A two-part link curls the fingertip of a prosthetic finger, and this is its half on the +y side. Take the frame's anchor pin as datum, x toward the fingertip's pin at x = 26.1 mm, z toward the palm, and y = 0 where the halves meet. The anchor pin is 2 mm thick and stands 2 mm out of a lug whose face is at y = 2; beside it, the finger's base leaves room only up to y = 4.8. The fingertip's tongue reaches y = 3.55 and turns on a loose pin, 2.5 x 12 mm, centred on y = 0. The other half has a 2.3 mm screw hole at (x, z) = (20.2, 8.2) and a slot of 2.6 x 2.4 mm, 1.9 deep, at (15.4, 11.3), pointing at the fingertip's pin. The link pulls with 60 N, half of it here. The finger may be 15 mm wide; 150 halves a year.

Two pins at different widths shape this half. At the anchor there is room only between y = 2 and 4.8, so a blade 2.3 mm thick runs there with 0.25 mm free on both sides. Its 4.8 mm eye has a 2.05 mm hole and covers 1.75 mm of the pin, so 30 N makes 30 / (2 x 1.75) = 8.6 MPa.

At the fingertip the cheek runs from y = 3.8 to 7.2. The pin's blind seat ends at 6.2 and leaves 1 mm of wall, which traps the pin without a head or clip.

The other half's screw bites into a 1.6 mm pilot, 5.5 mm deep. A 2.1 mm peg enters the slot: the trapped pin sets the halves' position and the peg only their rough angle, so a small error in spacing does no harm. The peg has 0.15 mm free on each side, 15.6 mm from the trapped pin; at the eye that is 0.15 x 26.1 / 15.6 = 0.25 mm, too much for a hole with 0.05 mm of play. So a 2 mm pin through the eyes of both halves must line them up while the screw is tightened.

Sintered nylon gives the sculpted outside without tooling. A jig sizes the pin holes.

CAD program (build123d, mm):

```python
"""Finger link cap."""

import math
from bisect import bisect
from functools import cache
from itertools import accumulate
from build123d import *

GAP = 0.25  # beside a printed face that moves
STOCK = 0.02  # left in a printed pivot hole for the drill that sizes it
PIN_RUN = 2.05
JOINT_PIN = 2.5
PILOT, CLEAR, HEAD_BORE = 1.6, 2.3, 4.3  # for 2 mm tapping screws
HALF = 7.2  # half a finger's width
CHANNEL = 4.8  # half the room between a finger's cheeks
TIP_FORK = 3.8  # the same where they are thickened to carry the fingertip's pins
LOBE = 3.2  # radius of a cheek round its pin
SEAT_DEPTH = 6.2  # trapped pins end here
TIP_ARM, TIP_ARM_ANGLE = 7.5, 30  # from the rear pin to the front pin
PHALANX = 28
CLOSED, TIP_CLOSED = 82, 193  # base segment and fingertip, from straight ahead
ANCHOR = (8.2, -1.6)  # the coupling link's pin in the frame: the tip turns 2 to 2.4 times as fast as the knuckle
LUG = 2  # half the frame lug's thickness
LINK_ROWS = [(9.7, -7.4, 7.4, -9, 16.3, (3, 6), 5.2), (17, -7.4, 7.4, -9, 14.5, (3, 6), 4.7), (24.8, -7.4, 7.4, -9, 10.9, (3, 6), 3), (31.5, -7.4, 7.4, -9, 6.6, (3, 6), 0.6)]
LINK_BLADE = [(0, -2.3), (14, -1.2), (22.4, 2.2), (22.4, 5), (12.2, 8.6), (9.5, 5), (6, 2.9), (0, 2.3)]  # one on each side of the lug
LINK_SCREW, LINK_PEG = (20.2, 8.2), (15.4, 11.3)
PEG_SOCKET = (2.6, 2.4)  # length and width of the slot for a half's peg, which points at the trapped pin
EYE = 2.4
ADD, CUT, KEEP = Mode.ADD, Mode.SUBTRACT, Mode.INTERSECT
Y = Vector(0, 1, 0)
Z = Vector(0, 0, 1)


def polar(r, angle, about=(0, 0)):
    return about[0] + r * math.cos(math.radians(angle)), about[1] + r * math.sin(math.radians(angle))


def heading(a, b):
    return math.degrees(math.atan2(b[1] - a[1], b[0] - a[0]))


def at_y(point, y=0):
    return point[0], y, point[1]


def aimed(point, way):
    return Location(Plane(point, z_dir=way))


def spot(place, *point):
    return (place * Pos(*point)).position


def way_of(place, way):
    return spot(place, way) - place.position


def outline(*runs):
    """A closed profile: a tuple is a corner, a list is a curve through its points."""
    runs = [run if isinstance(run, list) else [run] for run in runs]
    with BuildSketch() as sketch:
        with BuildLine():
            for run, after in zip(runs, runs[1:] + runs[:1]):
                if len(run) > 1:
                    Spline(*run)
                if math.dist(run[-1], after[0]) > 1e-6:
                    Line(run[-1], after[0])
        make_face()
    return sketch.sketch


def disc(centre, d):
    with BuildSketch() as sketch:
        with Locations(centre):
            Circle(d / 2)
    return sketch.sketch


def oblong(centre, length, width, angle):
    with BuildSketch() as sketch:
        with Locations(centre):
            SlotOverall(length, width, rotation=angle)
    return sketch.sketch


def across(sketch, y0, y1, mode=ADD, place=Pos()):
    """Extrudes a side profile (x, z) from y0 to y1."""
    extrude(place * (Plane.XZ.offset(-min(y0, y1)) * sketch), abs(y1 - y0), dir=way_of(place, Y), mode=mode)


def upright(sketch, z0, z1, mode=ADD, place=Pos()):
    """Extrudes a plan (x, y) from z0 to z1."""
    extrude(place * (Plane.XY.offset(min(z0, z1)) * sketch), abs(z1 - z0), dir=way_of(place, Z), mode=mode)


def bore(place, d, z0, z1):
    upright(disc((0, 0), d), z0, z1, CUT, place)


def screw_seat(place, grip, sunk=12, clear=CLEAR, head=HEAD_BORE):
    """Clearance hole and counterbore for the screw that stands at place."""
    bore(place, clear, -grip, 0)
    bore(place, head, 0, sunk)


def section(x, y0, y1, z0, z1, above, below, mid, eased=0):
    """A superellipse; its lower quarter toward +y is less full by eased."""
    y, half, edges = (y0 + y1) / 2, (y1 - y0) / 2, []
    for high, fullness, less in ((z1 - mid, above, 0), (z0 - mid, below, eased)):
        fine = []
        for k in range(401):
            u, v = polar(1, k * 180 / 400)
            power = 2 / (fullness - less * (u > 0))
            fine.append(Vector(x, y + half * math.copysign(abs(u) ** power, u), mid + high * (v ** power if 0 < k < 400 else 0)))
        run = [0, *accumulate((b - a).length for a, b in zip(fine, fine[1:]))]
        spots = [(bisect(run, s := run[-1] * k / 12) - 1, s) for k in range(1, 12)]
        points = [fine[0], *(fine[i] + (fine[i + 1] - fine[i]) * ((s - run[i]) / (run[i + 1] - run[i])) for i, s in spots), fine[-1]]
        ways = [Z * math.copysign(run[-1] / 12, way * high) for way in (1, -1)]
        edges.append(Edge.make_spline(points, ways, parameters=list(range(13)), scale=False))
    return Face(Wire(edges))


def even(rows, count):
    """Rows at even steps, on curves through the given ones that never overshoot them."""
    steps = [math.hypot(b[0] - a[0], max(abs(v - u) for u, v in zip(a[1:5], b[1:5]))) for a, b in zip(rows, rows[1:])]
    rates = [[(v - u) / h for u, v in zip(a, b)] for a, b, h in zip(rows, rows[1:], steps)]
    slopes = [rates[0], *([2 * p * q / (p + q) if p * q > 0 else 0 for p, q in zip(a, b)] for a, b in zip(rates, rates[1:])), rates[-1]]
    for i in range(count):
        s, k = i * sum(steps) / (count - 1), 0
        while k < len(steps) - 1 and s > steps[k]:
            s, k = s - steps[k], k + 1
        t, h = s / steps[k], steps[k]
        yield [(1 + 2 * t) * (1 - t) ** 2 * a + t * (1 - t) ** 2 * h * p + t * t * (3 - 2 * t) * b + t * t * (t - 1) * h * q
               for a, b, p, q in zip(rows[k], rows[k + 1], slopes[k], slopes[k + 1])]


def sections(rows, wall=0):
    """The sections of a skin or, with wall, of the room inside it, which runs past both ends."""
    rows = [[x, y0 + wall, y1 - wall, z0 + wall, z1 - wall, *(n if isinstance(n, tuple) else (n, n)), *rest] for x, y0, y1, z0, z1, n, *rest in rows]
    if wall:
        rows[0][0] -= 0.3
        rows[-1][0] += 0.3
    return [section(*row) for row in even(rows, 2 * len(rows))]


ORIGIN = (0, 0)
MIDDLE_JOINT = polar(PHALANX, CLOSED)
LINK_END = polar(TIP_ARM, TIP_CLOSED + TIP_ARM_ANGLE, MIDDLE_JOINT)
LINK_PIN = (math.dist(ANCHOR, LINK_END), 0)


def half_seat(point, side):
    return aimed(at_y(point, 3 * side), Y * side)


@cache
def finger_link():
    with BuildPart() as whole:
        across(outline((11.9, 8), (14.5, 16.9), [(24.1, 13.2), (27, 7.5), (28.3, 1.8)], LINK_PIN, [(23.7, 1.2), (20.9, 4.2), (11.9, 8)]), -HALF, HALF)
        across(disc(LINK_PIN, 2 * LOBE), -HALF, HALF)
        loft(sections(LINK_ROWS), mode=KEEP)
        across(outline((21.8, -5), (22.8, 3.2), (25.2, 14), (32, 14), (32, -5)), -TIP_FORK, TIP_FORK, CUT)
        for side in (-1, 1):
            for blade in (outline(*LINK_BLADE), disc(ORIGIN, 2 * EYE)):
                across(blade, side * (LUG + GAP), side * (CHANNEL - GAP))
        across(disc(ORIGIN, PIN_RUN - STOCK), -HALF, HALF, CUT)
    return whole.part


whole = finger_link()
side = 1
pins = [LINK_PIN]
screws = [LINK_SCREW]
peg = LINK_PEG
heads = -1

with BuildPart() as half:
    add(whole)
    split(bisect_by=Plane.XZ, keep=Keep.TOP if side < 0 else Keep.BOTTOM)
    for pin in pins:
        across(disc(pin, JOINT_PIN - STOCK), 0, side * SEAT_DEPTH, CUT)
    for screw in screws:
        if side == heads:
            screw_seat(half_seat(screw, heads), 3)
        else:
            across(disc(screw, PILOT), 0, side * 5.5, CUT)
    if peg and side < 0:
        across(oblong(peg, *PEG_SOCKET, heading(peg, pins[0])), -1.9, 0, CUT)
    elif peg:
        across(disc(peg, 2.1), -1.5, 0)

result = half.part
```
